- First pinion of a servo's gear train, fixed on the motor's shaft. Datum: the pinion's motor-side face, z = 0.
- Shaft: 1.0 mm steel, ending at z 1.7. The motor's boss ends at z -0.5.
- Mate: acetal wheel, 49 teeth, module 0.3, 20°, shift -0.4, on 8.7 mm centres, z 0.4 to 1.4.
- Ratio 49 : 9.
- Room: a round chamber 4.0 mm across, with a ceiling at z 2.2.
- Torque 3 mN m in the worst stall; about 17,000 rpm free at 6 V.
- Finest hob in the shop: module 0.3.
- It goes on by hand press, with the shaft backed from behind.
- 200,000 a year.

Nine teeth at module 0.3 leave a root only 2.2 mm across round a 1 mm shaft, a wall of 0.6 mm. A plastic pinion that thin would creep and lose its grip on a warm shaft, so this is brass rod, turned, drilled, reamed and hobbed.

A shift of +0.4 thickens the tooth roots and reduces the undercut that nine teeth would otherwise have. It balances the wheel's -0.4, so the centres stay at 0.3 × 58 / 2 = 8.7 mm.

The bore is 0.985 mm for a press fit. The first 0.7 mm is opened to 1.1 mm, which starts the pinion square and keeps the pressing force low; the last 1.0 mm grips. At 1.7 mm long it ends flush with the shaft and overlaps the wheel by 0.4 mm below and 0.3 mm above.

The part in OpenSCAD (millimetres):

```openscad
// Motor pinion.

$fn = 96;

PRESSURE_ANGLE = 20;
BACKLASH = 0.03;  // with the bearings' play it leaves 1.2 degrees at the output
MODULE = 0.3;
TEETH = 9;
SHIFT = 0.4;
TIP_D = 3.5;
ROOT_D = 2.2;
PINION_L = 1.7;
PINION_BORE = 0.985;
PINION_ENTRY_D = 1.1;
PINION_ENTRY_L = 0.7;
ARC_STEPS = 16;
eps = 0.01;

function polar(r, degrees) = r * [cos(degrees), sin(degrees)];

// Centre of the circle through three points
function arc_centre(p, q, r) =
    let (a = q - p, b = r - p)
    p + [b.y * (a * a) - a.y * (b * b), a.x * (b * b) - b.x * (a * a)] / (2 * cross(a, b));

// Signed angle from one vector to another
function turn(a, b) = atan2(cross(a, b), a * b);

// Arc from p through q to r, without its last point
function arc(p, q, r) =
    let (
        c = arc_centre(p, q, r),
        start = atan2(p.y - c.y, p.x - c.x),
        sweep = turn(p - c, q - c) + turn(q - c, r - c)
    )
    [for (i = [0 : ARC_STEPS - 1]) c + polar(norm(p - c), start + sweep * i / ARC_STEPS)];

function involute(a) = tan(a) * 180 / PI - a;

// Half the angle that a tooth spans at radius r
function half(r, base) =
    (90 + (2 * SHIFT * tan(PRESSURE_ANGLE) - BACKLASH / MODULE / 2) * 180 / PI) / TEETH
    + involute(PRESSURE_ANGLE) - involute(acos(min(base / r, 1)));

// Involute teeth with round roots. The pinion points a tooth along +x, toward its mate.
module gear_outline() {
    base = MODULE * TEETH / 2 * cos(PRESSURE_ANGLE);
    tip = TIP_D / 2;
    root = ROOT_D / 2;
    foot = max(base, root + 0.3 * MODULE);
    pitch = 360 / TEETH;
    flank = foot + 0.45 * (tip - foot);

    h_foot = half(foot, base);
    h_flank = half(flank, base);
    h_tip = half(tip, base);

    polygon([
        for (k = [0 : TEETH - 1])
            let (mid = pitch * k)
            each concat(
                arc(polar(foot, mid - h_foot), polar(flank, mid - h_flank), polar(tip, mid - h_tip)),
                [polar(tip, mid - h_tip)],
                arc(polar(tip, mid + h_tip), polar(flank, mid + h_flank), polar(foot, mid + h_foot)),
                arc(polar(foot, mid + h_foot), polar(root, mid + pitch / 2), polar(foot, mid + pitch - h_foot))
            )
    ]);
}

difference() {
    linear_extrude(PINION_L) gear_outline();
    translate([0, 0, -eps]) cylinder(d = PINION_BORE, h = PINION_L + 2 * eps);
    // A wider entry starts it square on the shaft, and keeps the pressing force low
    translate([0, 0, -eps]) cylinder(d = PINION_ENTRY_D, h = PINION_ENTRY_L + eps);
}
```
